- Base of a small display controller that rides between the two bars of a heat press's hand lever.
- Datum: centre of the controller's housing, z = 0 on its underside; y negative towards the operator.
- Housing: 120 mm wide, 123 mm long, held by M3 screws from above at x = ±45, y = ±46.
- Circuit board: M3 standoffs at x = ±34, y = 8 and 50.
- Cable: 4 mm, from below at x = 0, y = -7, through a grommet for a 12 mm hole in 2 mm sheet.
- Lever bars: inner faces at x = ±69.5. In the floor's plane they run from beyond its operator's end to y = 14.
- Underneath, a steel finger that works the timer switch, 5 mm thick and 18 mm wide, is welded on at x = 35, y = -24.
- Loads: a finger on the display, and the jolt of the lever at its stops.
- 3,000 a year.

The grommet is made for 2 mm sheet, and that is also stiff enough here, so the floor is 2 mm S235, laser-cut with one bend.

The body is 120 mm wide like the housing. Where the bars pass, ears 62 mm long widen it to 139 mm, so it just fills the space between them and can be welded to both along the ears' ends. The ears run from y = -56 to y = 6, clear of the bend and of the bars' edge. The floor then ties the bars together as well.

At the operator's end the sheet turns up in a lip 11 mm high. It stiffens the edge and stands 2 mm in front of the housing's foot.

The eight holes for housing and board are 4.2 mm, for self-clinching nuts and standoffs. These give more thread than 2 mm of sheet and can't turn when the screws go in from above. The floor is powder coated with the lever.

CAD program (CadQuery, mm):

```python
"""Controller floor."""

import cadquery as cq

THIN = 2
CLINCH_D = 4.2  # hole for a self-clinching nut or standoff M3
GROMMET_D = 12
BAR_X = 69.5
BOX_W = 120
BOX_L = 123
LIP_H = 11
BOX_SCREWS = (90, 92)
BOX_CABLE_Y = -7
EAR_Y = -25
EAR_L = 62
BOARD_HOLES = (68, 42)
BOARD_Y = 29

# bent sheet: inner bend radius THIN, outer 2 * THIN
y = -BOX_L / 2
floor = (
    cq.Workplane("YZ")
    .moveTo(BOX_L / 2, 0)
    .lineTo(y, 0)
    .tangentArcPoint((-THIN, THIN))
    .lineTo(y - THIN, LIP_H)
    .lineTo(y - 2 * THIN, LIP_H)
    .lineTo(y - 2 * THIN, THIN)
    .tangentArcPoint((2 * THIN, -2 * THIN))
    .lineTo(BOX_L / 2, -THIN)
    .close()
    .extrude(BOX_W / 2, both=True)
)

# ears, welded to the lever bars
ears = cq.Workplane("XY", origin=(0, EAR_Y, -THIN)).box(
    2 * BAR_X, EAR_L, THIN, centered=(True, True, False)
)

result = (
    floor.union(ears)
    .copyWorkplane(cq.Workplane("XY"))
    .pushPoints([(0, BOX_CABLE_Y)])
    .hole(GROMMET_D)
    .rarray(*BOX_SCREWS, 2, 2)
    .hole(CLINCH_D)
    .center(0, BOARD_Y)
    .rarray(*BOARD_HOLES, 2, 2)
    .hole(CLINCH_D)
)
```
